A vacuum chamber's door must move 1 mm outward on its soft seal and 0.3 mm inward past its shut place, so its hinges sit on a sliding carrier: this part. Take x outward from the carrier's sliding face, y from the door's mid-height, and depth rearward from the shut door's front. The carrier slides on a 0.5 mm liner against a fixed flange edge 212 mm high. Shoulder screws, 8 mm across and 12 long with 13 mm heads, stand in that edge at y = −85, 0 and 85, depth 25.5; each bears a bush 10 mm outside with a 13 x 1 mm flange under the head. Two hinges fasten to the front with M5 screws at x = 13, y = ±47.5 and ±72.5. The door is 20 mm thick, its edge at x = 0, and weighs 3.1 kg; open, its centre lies 143 mm before the screws. A panel lies at depth 35; x may reach 40. Yearly: 200.

Hinge threads, slots and a flat sliding face meet in one bar, so I mill it from 6061-T6 and anodise it. It is 212 mm high, 25.4 wide and 34.5 deep, which leaves 0.5 mm to the panel for the 0.3 mm of inward travel.

Each slot is 11.3 mm long: the 10 mm bush plus 1.3 mm of travel. The middle slot is 10.2 wide and carries the door's 30 N. The outer two are 10.6 wide, so they do not fight it over height, but their ends still steady the open door: 30 × 143 / 170 = 25 N each.

Recesses 13.6 wide sink the screw heads and leave a 10.3 mm web. Shoulder, liner and bush flange leave 12 − 0.5 − 1 = 10.5 mm, so the strip slides with 0.2 mm of play. The thinnest wall, behind each recess, is 1.2 mm; it carries no screw.

Over the front 21 mm the inner face steps back by 1 mm to clear the door's edge.

The model, in FreeCAD:

```python
"""Hinge strip. The front face is z = 0, the face on the flange's edge x = 0.

The brief's x and depth run along -x and -z here, and y is the same; the door's travel outward is along +z.
Constants that end in _X or _Y are places in the cabinet, whose y runs rearward from the panel's face.
"""

import FreeCAD as App
import Part
from FreeCAD import Vector

PITCH = {3: 0.5, 4: 0.7, 5: 0.8, 6: 1, 8: 1.25, 10: 1.5}
AXIS_X = -126.5
SEAL_Y = -15  # the face on which the door shuts
FLANGE_W = 222
FLANGE_H = 212
HINGE_THREAD = 13
DOOR_W = 223
DOOR_T = 20
DOOR_Y = SEAL_Y - DOOR_T
STRIP_W, STRIP_GAP, STRIP_EDGE = 25.4, 1, 1
HINGE_HOLES = 25
HINGE_UP = 60
HINGE_X = AXIS_X - (DOOR_W + STRIP_GAP) / 2
LINER_T = 0.5
STRIP_BACK = 0.5
FLANGE_X = AXIS_X - FLANGE_W / 2
STRIP_X, STRIP_T = FLANGE_X - LINER_T, -DOOR_Y - STRIP_BACK
STRIP_STEP = (STRIP_X - HINGE_X + STRIP_GAP / 2, DOOR_T + STRIP_GAP)  # clears the door's edge
STRIP_SCREWS, STRIP_SCREW_Y = (-85, 0, 85), -9.5  # in the flange's edge
SHOULDER_L = 12
STRIP_FLOAT = 1  # outward, just short of the free seal's height, so that the vented door still lies on it
STRIP_SPARE, STRIP_PLAY = 0.3, 0.2  # inward past the shut door; under the bushes' flanges
SLIDE_D = 10
SLIDE_FLANGE = (13, 1)
STRIP_SLOTS, STRIP_RECESS = (10.6, 10.2, 10.6), 13.6  # widths: the middle slot carries the door
STRIP_SLOT_Z, STRIP_SLOT_L = DOOR_Y - STRIP_SCREW_Y + (STRIP_SPARE - STRIP_FLOAT) / 2, SLIDE_D + STRIP_FLOAT + STRIP_SPARE
STRIP_WEB = SHOULDER_L - LINER_T - SLIDE_FLANGE[1] - STRIP_PLAY
STRIP_RECESS_L, STRIP_RECESS_H = STRIP_RECESS + STRIP_FLOAT + STRIP_SPARE, STRIP_W - STRIP_WEB


def slot(y, length, wide, depth):
    """A slot along z, from the strip's outside inward."""
    x, r = -STRIP_W, wide / 2
    low = STRIP_SLOT_Z - (length - wide) / 2
    high = STRIP_SLOT_Z + (length - wide) / 2
    outline = [
        Part.LineSegment(Vector(x, y + r, low), Vector(x, y + r, high)),
        Part.Arc(Vector(x, y + r, high), Vector(x, y, high + r), Vector(x, y - r, high)),
        Part.LineSegment(Vector(x, y - r, high), Vector(x, y - r, low)),
        Part.Arc(Vector(x, y - r, low), Vector(x, y, low - r), Vector(x, y + r, low)),
    ]
    wire = Part.Wire([c.toShape() for c in outline])
    return Part.Face(wire).extrude(Vector(depth, 0, 0))


def drill(shape, places, d, depth):
    """Holes that go down from z = 0 at each place."""
    return shape.cut([Part.makeCylinder(d / 2, depth, Vector(x, y, -depth)) for x, y in places])


def tap(shape, places, d, depth):
    """Blind threads, with the core hole two pitches deeper."""
    shape = drill(shape, places, d, depth)
    return drill(shape, places, d - PITCH[d], depth + 2 * PITCH[d])


HINGE_SCREWS_Z = [h + s * HINGE_HOLES / 2 for h in (-HINGE_UP, HINGE_UP) for s in (-1, 1)]

strip = Part.makeBox(STRIP_W, FLANGE_H, STRIP_T, Vector(-STRIP_W, -FLANGE_H / 2, -STRIP_T))
strip = strip.cut(Part.makeBox(STRIP_STEP[0], FLANGE_H, STRIP_STEP[1],
                               Vector(-STRIP_STEP[0], -FLANGE_H / 2, -STRIP_STEP[1])))
strip = strip.makeChamfer(STRIP_EDGE, [e for e in strip.Edges if e.CenterOfMass.z > -0.001])
strip = strip.cut([slot(y, STRIP_RECESS_L, STRIP_RECESS, STRIP_RECESS_H) for y in STRIP_SCREWS])
strip = strip.cut([slot(y, STRIP_SLOT_L, wide, STRIP_W) for y, wide in zip(STRIP_SCREWS, STRIP_SLOTS)])
strip = tap(strip, [(HINGE_X - HINGE_HOLES / 2 - STRIP_X, y) for y in HINGE_SCREWS_Z], 5, HINGE_THREAD)

result = strip
Part.show(result)
```
